- Turns a robot's head, and clamps the head's spindle to its bearings.
- Datum: the head's axis, at the underside of the lower bearing. Distances run down.
- Pinion: 20 teeth, module 1, 20 degrees, 6 mm wide, from 11.8 to 17.8 down. Its axis is 70 mm away.
- Spindle: 49.99 mm, ends 11.46 down, with four M4 threads on a 38 mm circle. A camera cable comes out of its 25 mm bore.
- The bearing's inner ring is 50 mm in the bore and 56.2 outside. The outer ring must not be touched.
- A fixed plate lies from 0 to 4.8 down, with a 61 mm opening and a curved slot at 52 mm radius. A 6 mm pin on the gear runs in it as the end stop.
- Up to 5 N m, 60 degrees a second, to and fro.
- 40 a year, no lubrication service.

A 70 mm centre distance and a 20-tooth pinion leave 120 teeth, a ratio of 6:1. The peak tooth force is 5 / 0.06 = 83 N, and the root stress about 83 / (6 x 0.45) = 31 MPa. Aluminium is strong enough and keeps the gear light. Its bare teeth run on a brass pinion, and their wear is to be tested.

The blank is turned from a sawn disc and then hobbed. A 56 mm boss rises through the plate's opening and presses only on the inner ring. Its 50 mm bore centres the gear on the spindle.

The spindle ends 0.3 mm short of the gear's 6 mm web. The four screws therefore pull the boss against the bearing and don't bottom on the spindle. A 25 mm hole lets the cable through. The stop pin's hole is reamed to 5.98 mm for a press fit, with 3.8 mm of metal left to the tooth roots.

The model, in CadQuery:

```python
"""Neck gear. Its origin is on the axis at the underside of the teeth, 17.76 mm below the brief's datum, and z runs up."""

import math
import cadquery as cq

WHEEL_R = 64
PLATE = 4.76
CLEAR = {3: 3.4, 4: 4.5, 5: 5.5, 6: 6.6, 8: 8.4}
LEAD_IN = 0.5
BLOCK = 63.5
PACKER_T = 19.05
BLOCK_TOP = WHEEL_R + BLOCK / 2
PLATE_Z = BLOCK_TOP + PACKER_T
PLATE_TOP = PLATE_Z + PLATE
SPACER_L = 167
DECK_Z = PLATE_TOP + SPACER_L
DECK_TOP = DECK_Z + PLATE
PILLAR_L = 1021
SHOULDER_PLATE_Z = DECK_TOP + PILLAR_L
SHOULDER_TOP = SHOULDER_PLATE_Z + PLATE
NECK_BEARING = (50, 65, 7)
SPINDLE_BORE = 25
SPINDLE_PCD = 38
RACE_D = 54
MODULE = 1
GEAR_TEETH = 120
GEAR_W = 6
BACKLASH = 0.08
GEAR_Z = SHOULDER_PLATE_Z - 13
STOP_PIN = (6, 16)
STOP_R = 52


def turned(profile):
    """A body of revolution about z through (radius, z) points."""
    return cq.Workplane("XZ").polyline(profile).close().revolve(360, (0, 0), (0, 1))


def spur_gear(teeth):
    """The outline of a 20 degree involute gear, with a tooth on the x axis."""
    pitch = MODULE * teeth / 2
    base, root, tip = pitch * math.cos(math.radians(20)), pitch - 1.25 * MODULE, pitch + MODULE

    def roll(r):
        angle = math.acos(base / r)
        return math.tan(angle) - angle

    def point(k, side, r):
        angle = 2 * math.pi * k / teeth + side * ((math.pi * MODULE / 2 - BACKLASH) / 2 / pitch + roll(pitch) - roll(r))
        return (r * math.cos(angle), r * math.sin(angle))

    outline = cq.Workplane("XY").moveTo(*point(0, -1, root))
    for k in range(teeth):
        if k > 0:
            outline = outline.lineTo(*point(k, -1, root))
        outline = (
            outline.threePointArc(point(k, -1, pitch), point(k, -1, tip))
            .lineTo(*point(k, 1, tip))
            .threePointArc(point(k, 1, pitch), point(k, 1, root))
        )
    return outline.close()


GEAR_BOSS = SHOULDER_TOP - GEAR_Z

pilot = NECK_BEARING[0] / 2
boss = cq.Workplane("XY", origin=(0, 0, GEAR_W)).circle((RACE_D + 2) / 2).extrude(GEAR_BOSS - GEAR_W)
bores = turned([
    (0, 0),
    (SPINDLE_BORE / 2, 0),
    (SPINDLE_BORE / 2, GEAR_W),
    (pilot, GEAR_W),
    (pilot, GEAR_BOSS - LEAD_IN),
    (pilot + LEAD_IN, GEAR_BOSS),
    (0, GEAR_BOSS),
])
spindle_holes = cq.Workplane("XY").polarArray(SPINDLE_PCD / 2, 45, 360, 4).circle(CLEAR[4] / 2).extrude(GEAR_W)
stop_hole = cq.Workplane("XY").center(0, STOP_R).circle((STOP_PIN[0] - 0.02) / 2).extrude(GEAR_W)

result = (
    spur_gear(GEAR_TEETH)
    .extrude(GEAR_W)
    .union(boss)
    .cut(bores)
    .cut(spindle_holes)
    .cut(stop_hole)
)
```
